Racks of 600 kg rest on this part, the top of a carrying robot, through two cross-bars 330 mm before and behind its turning axis; 1,000 a year, indoors. From that axis, with y to the rear, it lies on a toothed ring of 172 mm root radius with eight M8 threads on a 315 mm circle, the first at 22.5°, and two 6 mm pins at x = ±157.5 that stand 4 mm proud. A camera with a 32 mm lamp ring looks up from 10 mm below at (20, 234), under a flush cover of 235 x 106 x 1.5 mm centred at (0, 258.5) with M3 screws at x = ±110, y = 231 and 289; users bolt their own rack stops on top, and nothing may swing beyond a 1,000 mm circle. The pinion that turns the ring, 62 mm over its teeth, stands 203 mm before the axis, its top 2 mm beneath this part.

Each bar presses with 2,943 N, 158 outside the ring. Over 590 of width and 8 of thickness that averages 74 MPa. The round ring concentrates it, to perhaps 164 of S355's 355, which is to be tested.

The bolts need the thickness too: heads sunk 4.6 leave 3.4 beneath them. The plate is 875 long, so both bars lie well on it, and its rounded corners sweep about 912.

It is laser-cut from sheet, then milled, tapped and reamed. The cover's recess is only 1.6 deep, and the camera's opening a 50 mm round hole, to keep the section whole where it overhangs. One pin has a round hole and the other a short slot, both blind from below, so a small error in spacing does no harm. Fourteen M8 and twelve M4 threads take rack stops. They go right through, so none may pass over the pinion, which lies only 2 beneath the plate and reaches from 172 to 234 from the axis: a longer screw there would jam it as the plate turns. The middle two M8 therefore stand at (±280, 0) and not at (±200, 0), and the threads nearest to the axis are the M4 at (±187, 170), 253 out. These still pass 6 above the screws of the camera's bracket, and nothing in the plate stops a longer screw, so the user's instructions must limit every stop's screw to 8 below the plate's top. Edges are broken, and it is powder coated.

The model, in CadQuery:

```python
"""Top plate."""

import math
import cadquery as cq

SIDES = (1, -1)  # left, right


def sin(degrees):
    return math.sin(math.radians(degrees))


def cos(degrees):
    return math.cos(math.radians(degrees))


def tan(degrees):
    return math.tan(math.radians(degrees))


def both(*points):
    """Each point and its mirror image in the robot's middle plane."""
    return [(side * x, *rest) for x, *rest in points for side in SIDES]


def ring(radius, count, start=0):
    return [(radius * cos(start + 360 * k / count), radius * sin(start + 360 * k / count)) for k in range(count)]


PLATE_PLAN = (295, 437.5, 570, 75)
PLATE_T, EDGE_BREAK = 8, 0.5
RING_BOLTS, RING_CBORE = ring(315 / 2, 8, 22.5), (15, 4.6)
RING_DOWELS, PLATE_DOWEL_DEEP = ring(315 / 2, 2), 4  # blind, from below
PLATE_M8 = both(*[(280, y) for y in (-300, -100, 0, 100, 300)], *[(200, y) for y in (-200, 200)])  # none passes over the pinion, which a long screw would jam
INSERT, INSERT_Y, INSERT_ROWS = (236, 107), 258.5, (231, 289)
INSERT_SUNK = 1.6
INSERT_BREAK = 0.3
INSERT_SCREWS = both(*[(110, y) for y in INSERT_ROWS])
INSERT_HOLE = 4.2  # each countersink runs on into the plate from this size, so that the head bears on the insert
PLATE_M4 = both(*[(187, y) for y in (170, 188, 249, 269)], *[(124, y) for y in INSERT_ROWS])
PLATE_OPENING = 50  # round, and only as large as the rack reader under it needs
CLEAR = {3: 3.4, 4: 4.5, 5: 5.5, 6: 6.6, 8: 9}  # ISO 273
POINT = 140
LEAD = 0.5
DOWEL = (6, 16)
DOWEL_SLOT = (8, 6.05)  # of a ring's two dowels one stands in a slot that points at the other: long and wide
RACK_READER_AT = (20, 234)


def corner_centre(outline):
    half, end, bow, corner = outline
    return half - corner, end - bow + math.sqrt((bow - corner) ** 2 - (half - corner) ** 2)


def plan(outline):
    """An outline in plan: straight sides, round corners and a bow at each end."""
    cx, cy = corner_centre(outline)
    half, tip, bow, corner = outline
    tx = cx * bow / (bow - corner)
    ty = tip - bow + math.sqrt(bow**2 - tx**2)
    return (
        cq.Workplane("XY")
        .moveTo(half, -cy)
        .lineTo(half, cy)
        .tangentArcPoint((tx, ty), relative=False)
        .threePointArc((0, tip), (-tx, ty))
        .tangentArcPoint((-half, cy), relative=False)
        .lineTo(-half, -cy)
        .tangentArcPoint((-tx, -ty), relative=False)
        .threePointArc((0, -tip), (tx, -ty))
        .tangentArcPoint((half, -cy), relative=False)
        .close()
    )


def dowel_hole(held=DOWEL[1] / 2, spare=1):
    """Reamed half a millimetre deeper than held, and drilled deeper still by spare. It runs up from z = 0."""
    r, depth = DOWEL[0] / 2, held + 0.5
    return (
        cq.Workplane("XZ")
        .polyline([
            (0, 0),
            (r + LEAD, 0),
            (r, LEAD),
            (r, depth),
            (r - 0.1, depth),
            (r - 0.1, depth + spare),
            (0, depth + spare + (r - 0.1) / tan(POINT / 2)),
        ])
        .close()
        .revolve(360, (0, 0, 0), (0, 1, 0))
    )


body = plan(PLATE_PLAN).extrude(-PLATE_T).faces("|Z").edges().chamfer(EDGE_BREAK)

# pocket for the insert
pocket = (
    cq.Workplane("XY", origin=(0, INSERT_Y, 0))
    .rect(*INSERT)
    .extrude(-INSERT_SUNK)
    .edges("|Z")
    .fillet(8)
)
pocket_rim = cq.selectors.BoxSelector(
    (-INSERT[0] / 2 - 1, INSERT_Y - INSERT[1] / 2 - 1, -0.1),
    (INSERT[0] / 2 + 1, INSERT_Y + INSERT[1] / 2 + 1, 0.1),
)
body = body.cut(pocket).edges(pocket_rim).chamfer(INSERT_BREAK)

body = body.pushPoints([RACK_READER_AT]).hole(PLATE_OPENING)

# ring bolts, with a lead-in chamfer on each counterbore
body = (
    body.pushPoints(RING_BOLTS)
    .cboreHole(CLEAR[8], *RING_CBORE)
    .faces(">Z")
    .edges(cq.selectors.RadiusNthSelector(0))
    .chamfer(LEAD)
)

for d, places in ((8, PLATE_M8), (4, PLATE_M4)):
    body = body.pushPoints(places).cskHole(d, d + 2 * EDGE_BREAK, 90)

# dowels, from below: the slot first, then the two drilled holes
slot_x, slot_y = RING_DOWELS[1]
slot = (
    cq.Workplane("XY", origin=(slot_x, slot_y, -PLATE_T))
    .slot2D(*DOWEL_SLOT)
    .extrude(PLATE_DOWEL_DEEP + 1)
)
slot_rim = cq.selectors.BoxSelector(
    (slot_x - 5, slot_y - 5, -PLATE_T - 0.1),
    (slot_x + 5, slot_y + 5, -PLATE_T + 0.1),
)
body = body.cut(slot).edges(slot_rim).chamfer(LEAD)
for x, y in RING_DOWELS:
    body = body.cut(dowel_hole(PLATE_DOWEL_DEEP + 0.5, 0.1).translate((x, y, -PLATE_T)))

body = body.pushPoints([(x, y, -INSERT_SUNK) for x, y in INSERT_SCREWS]).cskHole(3, INSERT_HOLE, 90)

result = body
```
